Where a robot arm rises out of its lit base, a ring in two equal parts trims the opening; design one of them, for twenty a year. The base's lid is a 6 mm acrylic sheet with a 115.6 mm hole. A brim of 106 mm diameter turns with the arm in the ring's mouth, between 9 and 11 mm above the lid, and visitors' fingers must not get past it. Two notches in the brim, 35 mm wide and open at its edge, reach in to 36 mm from the axis; the arm's hoses rise through them, up to 48 mm from the axis. Above the brim, a soft sleeve over the arm reaches out to a radius of 52 mm. The ring has to come off while the arm stands, and it is seen from close by.

Two halves part sideways round the arm, so nothing above needs to come down. A bore of 110 mm leaves 2 mm round the turning brim: free to turn, too narrow for a finger, and clear of the sleeve. At the brim's two notches, though, the gap is 19 mm, with only hoses and the soft sleeve in the way, so a finger can get past and be caught as the arm turns. A fixed ring can't shut notches that turn, so the brim's designer is asked for a strip across each notch, outside the hoses, from 49 to 53 mm radius and from 9 to 13 mm above the lid. It clears the hoses by 1 mm, and the bore suits it: 55 - 53 leaves the same 2 mm at the notches as elsewhere. The hoses then have to be threaded through by their ends. The ring keeps fingers out only with both strips in place.

A lip of 115 mm reaches 3 mm into the lid's hole and centres the half. From there the outside sweeps down from 24 mm height to a rim, 190 mm across, flat underneath and 2 mm thick at its edge, that covers the cut edge. The underside is hollow out to 148 mm diameter, which saves powder and keeps the wall thin there; outside that the rim is solid, and up to 11 mm thick.

Each half has two M3 screws in the rim, 14° from the seams, where the ends would otherwise lift. Their heads sit in 6.4 mm seats sunk into the slope. The ends are cut back by 0.2 mm so that the halves close without forcing. Twenty a year don't pay for a mould, so they are laser-sintered in white PA12.

CAD program (CadQuery, mm):

```python
"""Collar half."""

import math
import cadquery as cq

LEAD = 0.5
BOX = 300
COLLAR = [(95, 0), (95, 2), (76, 10), (63, 20.5), (59, 24)]
COLLAR_BORE, COLLAR_PILOT_D = 110, 115
COLLAR_SCREW_R, COLLAR_SCREW_ANGLE, COLLAR_SEAT = 86, 14, 2  # sunk in the rim, on both sides of each seam


def polar(r, angle):
    return r * math.cos(math.radians(angle)), r * math.sin(math.radians(angle))


def rod(d, z0, z1, at=((0, 0),)):
    """Upright cylinders from z0 to z1."""
    return cq.Workplane("XY", origin=(0, 0, z0)).pushPoints(at).circle(d / 2).extrude(z1 - z0)


bore, pilot = COLLAR_BORE / 2, COLLAR_PILOT_D / 2
collar = (
    cq.Workplane("XZ")
    .moveTo(*COLLAR[0])
    .lineTo(*COLLAR[1])
    .spline(COLLAR[2:], includeCurrent=True)
    .lineTo(bore, COLLAR[-1][1])
    .lineTo(bore, -3)
    .lineTo(pilot - LEAD, -3)
    .lineTo(pilot, LEAD - 3)
    .lineTo(pilot, 20.5)
    .lineTo(60, 18.5)
    .lineTo(72, 7)
    .lineTo(74, 0)
    .close()
    .revolve(180, (0, 0), (0, 1))
)
seam = cq.Workplane("XY", origin=(0, 0, -5)).box(2 * BOX, 0.2, 35, centered=(True, False, False))
collar = collar.cut(seam)  # the seam
seats = [polar(COLLAR_SCREW_R, a) for a in (COLLAR_SCREW_ANGLE, 180 - COLLAR_SCREW_ANGLE)]
collar = collar.cut(rod(6.4, COLLAR_SEAT, COLLAR[-1][1], seats))
collar = collar.cut(rod(3.6, 0, COLLAR_SEAT, seats))

result = collar
```
